Each gripper finger swings on plates either side of a 16 mm thick palm, and this plate is the one that drives it. It turns on a 6 mm pin A in the palm. The finger hangs on a 6 mm pin B, 112 mm from A. A third 6 mm pin C, 18 mm from A and 137.5° clockwise from the line AB, runs in a sliding block's slot.

AB swings from 6° to 89° off the gripper's centreline, which lies 30 mm from A. The opposite finger mirrors all this, in the same plane. Also in that plane, on the inner side, a parallel plate comes as near as 11.8 mm to the line AB, and within 9.1 mm of C when AB stands at 89°. The palm's round end flange crosses that plane too, 8.1 mm from C when AB stands at 6°.

The block pushes pin C with up to 610 N, and the finger loads AB with about 700 N lengthwise. It gets dropped, knocked and rained on. 240 a year.

The shape is flat and needed four times per robot, so it's laser-cut from 4 mm 7075 and anodised. A laser's hole is too rough for a pivot, so the three 6 mm holes are reamed in a jig, which also keeps their distances alike.

The push on C bends the plate at A with 610 × 0.018 = 11 N m. With 16 mm of depth there and a 6 mm hole, that's about 70 MPa. The rest of 7075's strength is for knocks.

On the inner side the edge stays 8 mm from the line AB, so it clears the parallel plate by 3.8 mm. The extra depth goes to the free outer side, where the plate grows to 22 mm in the middle. The tail's end has a 6 mm radius, which clears that plate by 3.1 mm at full opening and the palm's flange by 2.1 mm when the gripper is shut. When C swings closest, 12 mm from the centreline, that leaves 6 mm on each side between the two tails.

The model, in FreeCAD:

```python
"""Outer link."""

import math
import FreeCAD as App
import Part
from FreeCAD import Vector


def polar(radius, angle, centre=(0, 0)):
    return centre[0] + radius * math.cos(math.radians(angle)), centre[1] + radius * math.sin(math.radians(angle))


LINK = 112
LINK_R = 8
LINK_THICK = 4
TAIL = 18
TAIL_ANGLE = -137.5
PIN_D = 6


def outline(*circles):
    """What a string stretched round the circles (x, y, radius) encloses; they are given anticlockwise."""
    spans = []
    for a, b in zip(circles, circles[1:] + circles[:1]):
        out = math.degrees(math.atan2(b[1] - a[1], b[0] - a[0]) - math.acos((a[2] - b[2]) / math.dist(a[:2], b[:2])))
        spans.append((Vector(*polar(a[2], out, a)), Vector(*polar(b[2], out, b)), out))
    edges = []
    for (start, end, out), (following, _, onward), circle in zip(spans, spans[1:] + spans[:1], circles[1:] + circles[:1]):
        middle = Vector(*polar(circle[2], out + (onward - out) % 360 / 2, circle))
        edges.append(Part.LineSegment(start, end).toShape())
        edges.append(Part.Arc(end, middle, following).toShape())
    return Part.Face(Part.Wire(edges))


def make_outer_link():
    tail = polar(TAIL, TAIL_ANGLE)
    up = Vector(0, 0, LINK_THICK)
    link = outline((0, 0, LINK_R), (LINK, 0, LINK_R), (LINK - 22, 6, LINK_R), (34, 6, LINK_R)).extrude(up)
    link = link.fuse(outline((0, 0, LINK_R - 0.5), (*tail, 6)).extrude(up)).removeSplitter()
    for x, y in [(0, 0), (LINK, 0), tail]:
        link = link.cut(Part.makeCylinder(PIN_D / 2, LINK_THICK, Vector(x, y, 0)))
    return link


result = make_outer_link()
Part.show(result)
```
